An angle sensor on a small robot reads its wheel motor by a magnet on the end of the motor's shaft. Design the piece that carries the magnet.

- Shaft: hollow, bore 5 mm, outside 8 mm, with a flat end.
- The shaft's end turns inside a fixed 10 mm bore.
- Magnet: a disc 6 mm across and 2.5 mm thick, magnetised across its diameter, on the shaft's axis.
- The magnet's free face must lie 3.3 mm beyond the shaft's end, which leaves 1 mm to the sensor.
- Nothing magnetic may surround the magnet.
- Speed: up to about 1,130 rpm, both ways. No load but its own.
- It must stay put for the motor's life; it need not come off.
- Needed: ten a year.

The distance to the sensor comes first: 3.3 mm, less a 2.5 mm magnet, leaves a 0.8 mm web between magnet and shaft end. The web bears on the shaft, so the gap does not depend on how deep the stem goes.

PETG is non-magnetic and strong enough for a piece that carries only a small disc. The cup is 8 mm across, like the shaft, and clears the fixed bore by 1 mm all round. Its 6.15 mm recess holds the magnet on axis and is 2 mm deep, so the magnet stands 0.5 mm proud and nothing lies between it and the sensor.

A stem 4.85 mm across and 5 mm long goes into the shaft with 0.15 mm for glue, and its tip is chamfered. Glue holds the magnet too. The piece is printed solid, standing on the cup's rim with a brim; the web is then a bridge of only 6 mm.

CAD program (FreeCAD, mm):

```python
"""Magnet holder. A printed cup, which keeps steel away from the magnet's poles. Its stem is glued into the motor's hollow shaft; z = 0 is the cup's rim."""

import FreeCAD as App
import Part
from FreeCAD import Vector

LEAD_IN = 0.3
SHAFT_D = 8.0
SHAFT_BORE = 5.0
MAGNET_D = 6.0
HOLDER_WEB, HOLDER_CUP, HOLDER_STEM, HOLDER_PLAY = 0.8, 2.0, 5.0, 0.15

stem_r = (SHAFT_BORE - HOLDER_PLAY) / 2
magnet_r = (MAGNET_D + HOLDER_PLAY) / 2
web_top = HOLDER_CUP + HOLDER_WEB
top = web_top + HOLDER_STEM

# half section in the XZ plane, turned about the Z axis
profile = Part.makePolygon([
    Vector(0, 0, HOLDER_CUP),
    Vector(magnet_r, 0, HOLDER_CUP),
    Vector(magnet_r, 0, 0),
    Vector(SHAFT_D / 2, 0, 0),
    Vector(SHAFT_D / 2, 0, web_top),
    Vector(stem_r, 0, web_top),
    Vector(stem_r, 0, top - LEAD_IN),
    Vector(stem_r - LEAD_IN, 0, top),
    Vector(0, 0, top),
    Vector(0, 0, HOLDER_CUP),
])
holder = Part.Face(profile).revolve(Vector(0, 0, 0), Vector(0, 0, 1), 360)

result = holder
Part.show(result)
```
